- Backs the spring that keeps an upside-down spray can on its seat in a marking robot, and is reset by hand tool for cans of other lengths.
- Datum: the can's axis, at the level of its upturned base; y to the rear.
- Around it stands a channel with three flat walls, 39 mm from the axis, facing 0° and ±45° from the rear. Each has an upright slot for an M5 screw, with its nut behind, 16 mm above the datum.
- The spring is a 0.3 mm strip. It comes down the rear wall, presses on the can at y = 5, and ends in a toe at y = -12. It needs 4 mm above the can. With no can under it, its ridge hangs 2.5 mm lower.
- The can, 65 mm across, swings in from the front.
- Load: 52 N upward from the spring at rest, and about 100 N as a can that is 1 mm too long swings in under it.
- Paint mist and solvent. 300 a year.

Three walls with slots suggest three upright tabs, so that the screws clamp the stop against tipping. One 2 mm blank of 304 gives plate and tabs together. It is laser cut and folded, and needs no coating that solvent could lift.

The plate lies 4 mm above the can. Each tab is 22 wide and 21 high, with its 5.5 mm hole 12 mm up, which keeps the washer off the bend. The middle tab stands 0.3 mm further in, because the spring strip passes behind it.

The front tongue is kinked 5° downward. The spring's toe lies against it, so the slope that the can's rim must climb on the free spring is at first about 20° and not 25°, and the can swings in more easily.

The toe takes about 37 N at rest, and 72 N as a long can swings in. At the slanted tabs, some 35 mm behind it, the plate is 44 mm wide: 2.5 N m over 29 mm³ is 86 MPa, well within 304, which yields at some 205 MPa.

CAD program (build123d, mm):

```python
"""Can stop. Its tongue slopes down toward the can's base, and backs the can spring. Origin on the can's axis, in the plate's underside, 4 mm above the can's base."""

import math
from build123d import *

CLEAR = {2.5: 2.9, 3: 3.4, 4: 4.5, 5: 5.5, 6: 6.6, 8: 9, 12: 13}  # clearance holes by thread
SHEET_T = 2
CHANNEL_HALF = 39
FACETS = (-45, 0, 45)
STOP_BOLT_RISE = 12
STOP_TAB = (22, 21)
STOP_TAB_R = 3
STOP_KINK_Y, STOP_TONGUE_L, STOP_SLOPE = 7, 20, 5
LEAF_T = 0.3
ALONG_Y = (-90, 0, 0)


def sin(degrees):
    return math.sin(math.radians(degrees))


def cos(degrees):
    return math.cos(math.radians(degrees))


def tan(degrees):
    return math.tan(math.radians(degrees))


def folded_section(plane, middle, t, radius=None):
    """Sheet of thickness t along a middle line; the inside radius of every bend is t, unless it is given."""
    radius = radius or t
    points = [Vector(*p) for p in middle]
    ways = [(b - a).normalized() for a, b in zip(points, points[1:])]
    normals = [Vector(-w.Y, w.X) for w in ways]
    mitres = [normals[0], *((a + b) / (1 + a.dot(b)) for a, b in zip(normals, normals[1:])), normals[-1]]
    with BuildSketch(plane) as section:
        Polygon(*(p + m * t / 2 for p, m in zip(points, mitres)), *reversed([p - m * t / 2 for p, m in zip(points, mitres)]), align=None)
        for point, mitre, a, b in zip(points[1:], mitres[1:], ways, ways[1:]):
            inward = mitre * math.copysign(t / 2, a.cross(b).Z)
            fillet(section.vertices().sort_by_distance(point + inward)[0], radius)
            fillet(section.vertices().sort_by_distance(point - inward)[0], radius + t)
    return section.sketch


def octagon_back(half):
    """The four corners that bound the three rear facets."""
    corner = half * tan(22.5)
    return [(-half, corner), (-corner, half), (corner, half), (half, corner)]


def tab_back(angle):
    """The can spring's tab lies between the channel and the stop's middle tab."""
    return CHANNEL_HALF - (0 if angle else LEAF_T)


t, (width, height) = SHEET_T, STOP_TAB
edge = tab_back(0) - 2 * t
tabs = []
for angle in FACETS:
    upright = tab_back(angle) - t / 2
    with BuildPart() as tab:
        extrude(folded_section(Plane.YZ, [(edge - t, t / 2), (upright, t / 2), (upright, height)], t), width / 2, both=True)
        fillet(tab.edges().filter_by(Axis.Y).group_by(Axis.Z)[-1], STOP_TAB_R)
        with Locations(Location((0, upright, STOP_BOLT_RISE), ALONG_Y)):
            Cylinder(CLEAR[5] / 2, t, mode=Mode.SUBTRACT)
    tabs.append(tab.part.rotate(Axis.Z, angle))
with BuildPart() as stop:
    with BuildSketch():
        Polygon((-edge, STOP_KINK_Y + t), *octagon_back(edge), (edge, STOP_KINK_Y + t), align=None)
    extrude(amount=t, dir=(0, 0, 1))
    tip = (STOP_KINK_Y - STOP_TONGUE_L * cos(STOP_SLOPE), t / 2 - STOP_TONGUE_L * sin(STOP_SLOPE))
    extrude(folded_section(Plane.YZ, [(STOP_KINK_Y + t, t / 2), (STOP_KINK_Y, t / 2), tip], t), edge, both=True)
    add(tabs)

result = stop.part
```
